- Job: anchor the lid's clamping knob in the floor of an aluminium centrifuge rotor, and keep leaked liquid out of the spindle bore.
- Heights are from the rotor's floor, up positive.
- Rotor port: 28 mm bore to -7 mm, then M27 x 1.5 left hand to -20 mm. A 24 x 2 mm O-ring is available for it.
- Spindle: 20 mm diameter, flat top at -6 mm.
- Knob shank: 5/8-18 UNF left-hand thread from 10 to 20 mm; above it 16.9 mm diameter, with a 1.78 mm O-ring in a 14 mm groove at 25.5 mm.
- Locking stem: 6.35 mm rod on the axis, with a 1.5 mm O-ring in a 4.5 mm groove at -0.7 mm.
- Loads: 1.5 kN upward on the knob's thread; 2 N m from the knob, many times a day.
- Meets detergent, ethanol and steam at 121 °C. 600 a year.

The knob's thread is worked daily and may get wet, so I choose stainless 316, turned from both ends with the knob and stem bores in one chucking.

The spigot carries its O-ring 4 mm below the floor, squeezed 20%, so the M27 thread underneath stays dry. That thread is left-handed, as is the knob's, and tightening the knob tightens the insert. Undoing the knob turns the insert the other way, with up to 2 N m, so the insert must be tightened to 40 N m, with medium-strength anaerobic thread lock (for stainless, to 180 °C) on the M27 thread only. A 27 mm hexagon above the collar takes a socket.

From below, a 20.5 mm socket clears the spindle's top by 2.5 mm. Above it a 9.5 mm thick web has a 7 mm bore, where the stem's O-ring runs with 17% squeeze.

The 24 mm post rises 30 mm above the floor to give the shank's O-ring a 17 mm bore, with 16% squeeze and a chamfered mouth. The internal thread is 11 mm long and runs out into a free bore, so the tap or threading tool has somewhere to finish.

CAD program (build123d, mm):

```python
"""Hub insert."""

from build123d import *

EDGE = 0.5  # broken edges
RIM_Z = 172.5
FLOOR_Z = 101
PORT_D = 28
PORT_THREAD_D = 27
PILOT_D = 20
SPINDLE_TOP = 95
HUB_RING = (24.8, 2, 2.7, 24)


def groove(r, z, ring):
    """The four corners of a ring's groove at height z in a round face of radius r, upward."""
    bore, _, width = ring[:3]
    return [(r, z - width / 2), (bore / 2, z - width / 2), (bore / 2, z + width / 2), (r, z + width / 2)]


DISH_Z = 9
THRUST_T = 1
KNOB_Z = RIM_Z + DISH_Z + THRUST_T
SEAL_BORE = 17
SHANK_END = -58.5
LID_THREAD_D = 15.875
LID_THREAD_LENGTH = 10
RELIEF = 3
HUB_R, HUB_COLLAR, HEX_AF, HEX_R, HEX_TOP, POST_R, POST_TOP, HUB_BORE = 17, 2, 27, 15.5, 8, 12, 30, 7
SPIGOT_R, SPIGOT_LENGTH, HUB_RING_Z, HUB_END = PORT_D / 2 - 0.02, 6.5, -4, -18.5  # its O-ring keeps the thread below it dry
PORT_RELIEF_R = PORT_THREAD_D / 2 - 1.15
SOCKET_D, CEILING_Z = PILOT_D + 0.5, SPINDLE_TOP + 2.5 - FLOOR_Z  # room for the spindle's top
HUB_THREAD_TOP = KNOB_Z + SHANK_END - RELIEF - FLOOR_Z
HUB_THREAD_END = HUB_THREAD_TOP - LID_THREAD_LENGTH - 1
HUB_WELL_Z = HUB_THREAD_END - RELIEF
HUB_SPIGOT = [(PORT_RELIEF_R, HUB_END), (PORT_THREAD_D / 2, HUB_END + 1.15), (PORT_THREAD_D / 2, -SPIGOT_LENGTH - RELIEF), (PORT_RELIEF_R, -SPIGOT_LENGTH - RELIEF),
              (PORT_RELIEF_R, -SPIGOT_LENGTH), (SPIGOT_R, -SPIGOT_LENGTH), *groove(SPIGOT_R, HUB_RING_Z, HUB_RING), (SPIGOT_R, 0), (HUB_R, 0, EDGE)]
HUB_POST = [(POST_R, POST_TOP, 1), (POST_R, HEX_TOP, 1), (HEX_R, HEX_TOP, EDGE), (HEX_R, HUB_COLLAR, EDGE), (HUB_R, HUB_COLLAR, EDGE)]
HUB_SOCKET = [(SOCKET_D / 2 + EDGE, HUB_END), (SOCKET_D / 2, HUB_END + 1), (SOCKET_D / 2, CEILING_Z, EDGE), (HUB_BORE / 2, CEILING_Z)]
HUB_INSIDE = [(SEAL_BORE / 2 + 0.8, POST_TOP), (SEAL_BORE / 2, POST_TOP - 1.5), (SEAL_BORE / 2, HUB_THREAD_TOP + EDGE),
              (LID_THREAD_D / 2, HUB_THREAD_TOP), (LID_THREAD_D / 2, HUB_THREAD_END), (LID_THREAD_D / 2 + 0.3, HUB_THREAD_END),
              (LID_THREAD_D / 2 + 0.3, HUB_WELL_Z), (HUB_BORE / 2 + 0.6, HUB_WELL_Z), (HUB_BORE / 2, HUB_WELL_Z - 1)]


def section(points):
    with BuildSketch() as sketch:
        Polygon(*[p[:2] for p in points], align=None)
        for r, z, *radius in points:
            if radius:
                fillet(sketch.vertices().sort_by_distance((r, z, 0))[0], radius[0])
    return sketch.sketch


def turned(points):
    outline = section(points)
    with BuildPart() as part:
        with BuildSketch(Plane.XZ):
            add(outline)
        revolve(axis=Axis.Z)
    return part.part


blank = turned(HUB_SPIGOT + HUB_POST[::-1] + HUB_INSIDE + HUB_SOCKET[::-1])
with BuildPart() as hub:
    add(blank)
    with BuildSketch(Plane.XY.offset(HUB_COLLAR)):
        Circle(HUB_R)
        RegularPolygon(HEX_AF / 2, 6, major_radius=False, mode=Mode.SUBTRACT)
    extrude(amount=HEX_TOP, mode=Mode.SUBTRACT)

result = hub.part
```
